A pump motor hangs under the polycarbonate lid of a sealed box, with pool water above the lid. The motor loses 12 W, and this part must carry that heat to the lid.

- The lid is 3.2 mm thick, and flat underneath.
- The motor's face is 52 mm across, with four M4 screws on a 35 mm circle, at 45° to the axes, and a pilot round the shaft, 14 mm across and 3.8 mm high, that enters the lid's bore.
- Measured from the shaft, x across and y rearward: a lip on the lid stands at x ±98.7 and y 35.6. The opening of a hollow tower begins at y -44. A socket's nut, 21 mm across its corners, is centred at x 54, y -26.
- The part is clamped between motor and lid, and may be bonded to the lid.
- Aim for a motor no more than about 30 K over the water.
- Yearly need: 20,000.

Polycarbonate is the bottleneck, so area counts most. The plate fills most of the free space: 184 mm wide and 45 mm deep, with a tongue forward round the motor that stops short of the socket's nut. That is about 9,000 mm². Through 3.2 mm of polycarbonate at 0.2 W/m K, 12 W then needs about 21 K.

The heat must also reach the ends. Each wing beyond the motor passes some 4 W. In aluminium 2.28 mm thick that costs about 6 K; steel would cost over 20 K. With the water film on top, 30 K is an estimate to be tested. If the motor runs hotter, the side without the nut has room for some 1,700 mm² more plate.

Half-hard 1050 conducts well and blanks cleanly. One stroke punches the 14.4 mm centre hole and four 4.5 mm screw holes and cuts the outline. The plate is then tumbled, because a burr would hold it off the lid and leave a gap.

CAD program (build123d, mm):

```python
"""Heat spreader. Clamped over the pump motor's face and bonded to the lid, it passes the motor's 12 W to the water over the lid: by estimate, the motor runs 30 K over the pool."""

import math
from build123d import *

SIDES = (-1, 1)
PUMP_Y = 99
MOTOR_PCD = 35
SPREADER_T, SPREADER_X, SPREADER_Y = 2.28, 92, (70, 88, 133)


def polar(r, degrees, centre=(0, 0)):
    return centre[0] + r * math.cos(math.radians(degrees)), centre[1] + r * math.sin(math.radians(degrees))


def contour(points):
    """A flat face through (x, y) corners; a third number rounds that corner."""
    corners, runs = [Vector(p[0], p[1]) for p in points], []
    for k, (p, c) in enumerate(zip(points, corners)):
        if len(p) == 2:
            runs.append((c, c, []))
            continue
        a, b = (corners[k - 1] - c).normalized(), (corners[(k + 1) % len(corners)] - c).normalized()
        half = math.acos(a.dot(b)) / 2
        start, end = c + a * (p[2] / math.tan(half)), c + b * (p[2] / math.tan(half))
        runs.append((start, end, [Edge.make_three_point_arc(start, c + (a + b).normalized() * (p[2] / math.sin(half) - p[2]), end)]))
    edges = []
    for (_, end, arc), (start, _, _) in zip(runs, runs[1:] + runs[:1]):
        edges += arc + ([Edge.make_line(end, start)] if (end - start).length > 1e-6 else [])
    return Face(Wire(edges))


def motor_bolts():
    return [polar(MOTOR_PCD / 2, a) for a in range(45, 360, 90)]


SPREADER = [(s * x, y - PUMP_Y, r) for s in SIDES for x, y, r in [(SPREADER_X, SPREADER_Y[2], 4), (SPREADER_X, SPREADER_Y[1], 4), (34, SPREADER_Y[1], 4), (22, SPREADER_Y[0], 6)][::-s]]
SPREADER_HOLES = [(0, 0, 14.4)] + [(x, y, 4.5) for x, y in motor_bolts()]

with BuildPart() as plate:
    with BuildSketch():
        add(contour(SPREADER))
        for x, y, d in SPREADER_HOLES:
            with Locations((x, y)):
                Circle(d / 2, mode=Mode.SUBTRACT)
    extrude(amount=SPREADER_T)

result = plate.part
```
